Two cutting heads of about 100 kg each travel along this gantry member, which spans a stone router between guides 3464 mm apart. It is welded to a foot at each end, 1668 to 1985 mm from the middle. Rail pads 40 mm high are welded along its front, at about 60 and 255 mm above its underside; a rack pad runs along the top. End stops with M8 screws stand on top, 1773 and 1807 mm out, 29 and 55 mm behind the front face. Cable trays, an oil pump and an earth wire take M6 screws in the rear. Each tool pushes back with 300 N, up to 580 mm below mid-height; the member may give 0.1 mm at the tools. Spray reaches it. Sixty a year.

The load bends the member backwards and twists it, so I want a closed section, and one tall enough for two rails. A sawn S235 tube, 300 mm high, 200 deep and 10 thick, gives both.

With 600 N at mid-span it bends 600·3464³/(48·210,000·6.4·10⁷) = 0.04 mm. The twist from 600 N · 0.58 m adds about 0.02 mm at the tool. The heads' weight, 2 kN, sags it 0.07 mm downwards.

The length of 3950 mm ends just inside the feet's outer edges. The 10 mm wall takes threads directly: eight M8 for the end stops on top, and M6 in the rear for trays, pump and earth. No nuts have to be reached inside a closed tube.

A drawn or rolled tube isn't straight enough for rails. It needn't be, since the pads are milled after welding. At about 290 kg it is the gantry's heaviest piece, which is the price of the stiffness.

The part in CadQuery (millimetres):

```python
"""Beam, built about the middle of its length and section.

The constants count from the machine's middle in x, from the bed's front in y and from the floor in z; y0 and z0 take them to the tube's centre.
"""

import cadquery as cq

BOTH = (1, -1)  # right, then left
SKIM = 0.5  # ground off a seat in one pass
RACK = 24
DECK = 20  # saddles and shelves, on which the drives stand
STOP = (50, 60, 60)
STOP_PITCH = (26, 34)
OVERRUN = 10
UPRIGHT_TOP = 941
CROWN_T = 15 - SKIM
BEAM, BEAM_HALF, BEAM_FRONT = (200, 300, 10), 1975, 1230
BEAM_Z = UPRIGHT_TOP + 2 * CROWN_T
BEAM_TOP, BEAM_BACK = BEAM_Z + BEAM[1], BEAM_FRONT + BEAM[0]
X_RACK_PAD = (25, 14, 20)
X_WORK = 1500
HEAD_GAP = 500
X_STOP_Y = 1272
X_REACH = X_WORK + OVERRUN
PUMP_AT = (1865, BEAM_BACK, 1225)
PUMP_PITCH = (150, 44)
SHELF_Z = BEAM_TOP + X_RACK_PAD[1] + RACK + 3
CHAIN_H = 50
CHAIN_R = 100
TOW_T, TOW_BLOCK = 6, (30, 60, 28)  # thickness of a cable chain's end bracket, and the block that hangs it from a head
CHAIN_DROP = TOW_T + 1 + CHAIN_H / 2 + 2 * CHAIN_R  # from the towing face to the middle of the lower run
X_CHAIN_Z = SHELF_Z + DECK - TOW_BLOCK[2] - CHAIN_DROP
X_TRAY = (1750, 240, 66)
BEAM_EARTH = (-1830, 1060)


def row(count, pitch, middle=0):
    return [middle + (k - (count - 1) / 2) * pitch for k in range(count)]


def corners(size, middle=(0, 0)):
    return [(u, v) for u in row(2, size[0], middle[0]) for v in row(2, size[1], middle[1])]


def tray_holes(length):
    return row(5, (length - 120) / 4)


STOP_BOLTS, PUMP_BOLTS = corners(STOP_PITCH, (0, STOP[1] / 2)), corners(PUMP_PITCH, (0, -PUMP_PITCH[1] / 2))


def hollow_section(size, length):
    """Rectangular tube (EN 10219) along x, centred on the origin."""
    wide, high, wall = size
    bore = cq.Workplane("XY").box(length, wide - 2 * wall, high - 2 * wall).edges("|X").fillet(wall)
    return cq.Workplane("XY").box(length, wide, high).edges("|X").fillet(2 * wall).cut(bore)


y0, z0 = BEAM_FRONT + BEAM[0] / 2, BEAM_Z + BEAM[1] / 2
part = hollow_section(BEAM, 2 * BEAM_HALF)

stops = [(side * (X_REACH + HEAD_GAP / 2 + out), X_STOP_Y + across - y0) for side in BOTH for across, out in STOP_BOLTS]
part = part.cut(
    cq.Workplane("XY", origin=(0, 0, BEAM[1] / 2)).pushPoints(stops).circle(8 / 2).extrude(-BEAM[2])
)

trays = [(side * X_TRAY[0] / 2 + x, X_CHAIN_Z - CHAIN_H / 2 + X_TRAY[2] - z0) for side in BOTH for x in tray_holes(X_TRAY[0])]
pump = [(PUMP_AT[0] + x, PUMP_AT[2] + z - z0) for x, z in PUMP_BOLTS]
part = part.cut(
    cq.Workplane("XZ", origin=(0, BEAM[0] / 2, 0))
    .pushPoints([*trays, *pump, (BEAM_EARTH[0], BEAM_EARTH[1] - z0)])
    .circle(6 / 2)
    .extrude(BEAM[2])
)

result = part
```
